Two of these carry the nose end of a 330 g toy quadcopter, which may land at 1 m/s on a hard floor with one foot down first. The body has a socket 12.2 mm long and 6.4 mm wide, whose mouth is 7.5 mm and roof 1.5 mm below the shells' seam; a pilot for a 1.7 mm screw enters its roof 3.7 mm from the inner end, and from that screw's axis the foot should stand roughly 70 mm outward, on ground 80.5 mm below the seam. An owner must be able to change it from below with a small screwdriver. Make 200,000 a year, for dry use between 5 and 35 °C.

A landing at 1 m/s brings 0.5 x 0.33 x 1² = 0.165 J, and the leg should bend rather than crack. That points to polypropylene.

A tenon 12 mm long fills the socket with 0.1 mm of play on each side, so the socket's walls keep the leg from turning. The screw takes the bending: a load on the foot tips the tenon about its outer top edge, 8.1 mm from the screw and 64 mm from the foot, and pulls the screw with 64 / 8.1 = 7.9 times that load. The craft's weight on one foot, 0.33 x 9.81 = 3.2 N, makes that 26 N, and a landing several times more. The screw's head is sunk in a recess reached from below.

The leg runs outward, then turns down at a knee to a foot centred about 72 mm out. A solid leg would cool slowly and sink, so a channel opens along its underside. The channel is only 1.8 mm wide at the root and widens downward. The sides are therefore about 2.2 mm thick where bending is greatest and 1.3 mm at the foot, or 0.9 mm where the outer face steps back for looks. The back is 1.5 mm thick with rounded edges.

A landing on one foot is still to be tested, both for the leg and for the screw's hold in its pilot.

The model, in CadQuery:

```python
"""Front leg."""

import math
import cadquery as cq

ARM = 165  # a limit well beyond the foot, for the cut that sets the sides back
SEAM = 80.5  # above the ground
CORE_DRAFT = 0.6
PLAY = 0.1
LEAD_IN = 0.3
CLEAR_D = 1.9
RECESS_D = 3.6
FLOOR = -7.5
TENON_X = 2.4
TENON_L = 12
TENON_TOP = -1.5
LEG_SEAT = -4.1
LEG_HALF, LEG_LEAN, LEG_TAPER = 3.12, 0.012, 0.0115
LEG_WALL, LEG_ROOF = 0.9, 1.5
THROAT = 0.9
FRONT_FLARE = 0.014
FRONT_LEG_BACK = ((8.5, -9.2), (23.6, -19.8), (55, -42.4), (77.2, -73.5), (79, -SEAM))
FRONT_LEG_BELLY = ((2.5, -18.5), (17.6, -30.4), (27, -37), (44.8, -47), (62.8, -70.5), (65.4, -SEAM))
FRONT_LEG_STEP = ((24, -36), (27, -31), (35, -35.6), (53.4, -47.6), (70, -68), (73.8, -SEAM))
LEG_STEP, STEP_START, LEG_EDGE = 0.4, 12, 0.5


def slope(degrees):
    return math.tan(math.radians(degrees))


def across(outline, half=40):
    """An outline in the XZ plane, drawn out to both sides."""
    return cq.Workplane("XZ").polyline(outline).close().extrude(half, both=True)


def facetted(point, normal, inset=0, size=700):
    """The solid behind a plane (point, outward normal) and its mirror image across XZ."""
    (x, y, z), (a, b, c) = point, normal
    left, right = (
        cq.Workplane(cq.Plane(origin=(x, side * y, z), normal=(a, side * b, c)))
        .workplane(offset=-inset)
        .rect(size, size)
        .extrude(-size)
        for side in (1, -1)
    )
    return left.intersect(right)


def inward(points, distance):
    """An outline moved to its left by distance."""
    points = [cq.Vector(*p) for p in points]
    ways = [(points[min(i + 1, len(points) - 1)] - points[max(i - 1, 0)]).normalized() for i in range(len(points))]
    return [(p.x - way.y * distance, p.y + way.x * distance) for p, way in zip(points, ways)]


def leg_slab(inset=0):
    return facetted((0, LEG_HALF, TENON_TOP), (LEG_TAPER, 1, LEG_LEAN), inset)


def leg_channel(back, wall, side_wall):
    """The hollow of a leg, open toward the ground, which runs on up into the tenon."""
    roof, start, top = inward(back, -wall), RECESS_D / 2 + wall + 0.3, TENON_TOP - 2 * wall
    outline = [
        (start, top),
        (roof[0][0] - wall, top),
        (roof[0][0] - wall + PLAY, roof[0][1] + wall / 2),
        *roof[1:],
        (roof[-1][0] + 0.5, roof[-1][1] - 8),
        (start - 1.2, -SEAM - 8),
    ]
    return across(outline).intersect(leg_slab(side_wall))


def leg(back, belly, flare, step):
    inner, outer, lead = TENON_X - TENON_L / 2, TENON_X + TENON_L / 2, TENON_TOP - 2 * LEAD_IN
    tenon = [(inner - 0.2, belly[0][1]), (inner, lead), (inner + LEAD_IN, TENON_TOP), (outer - LEAD_IN, TENON_TOP), (outer, lead)]
    hollow = leg_channel(back, LEG_ROOF, LEG_WALL + LEG_STEP).intersect(
        facetted((0, THROAT, FLOOR), (0, 1, flare))
    )
    spine = cq.Wire.makePolygon([cq.Vector(x, 0, z) for x, z in back])

    def along_back(edge):
        center = edge.Center()
        return abs(center.y) > 1 and spine.distance(cq.Vertex.makeVertex(center.x, 0, center.z)) < PLAY

    body = (
        across([*tenon, *back, *reversed(belly)])
        .intersect(leg_slab())
        .edges()
        .filter(along_back)
        .fillet(LEG_EDGE + LEG_STEP)
        .cut(hollow)
    )

    # the sides stand back above this line
    sides = across([(STEP_START, FLOOR), (STEP_START, step[0][1] - 4), *step, (ARM, -SEAM - 1), (ARM, FLOOR)])
    body = body.cut(sides.cut(leg_slab(LEG_STEP)))

    length = LEG_SEAT + 25
    recess = cq.Solid.makeCone(
        RECESS_D / 2,
        RECESS_D / 2 + length * slope(CORE_DRAFT),
        length,
        cq.Vector(0, 0, LEG_SEAT),
        cq.Vector(0, 0, -1),
    )
    clearance = cq.Workplane("XY", origin=(0, 0, TENON_TOP)).circle(CLEAR_D / 2).extrude(LEG_SEAT - TENON_TOP)
    return body.cut(cq.Workplane(obj=recess)).cut(clearance)


result = leg(FRONT_LEG_BACK, FRONT_LEG_BELLY, FRONT_FLARE, FRONT_LEG_STEP)
```
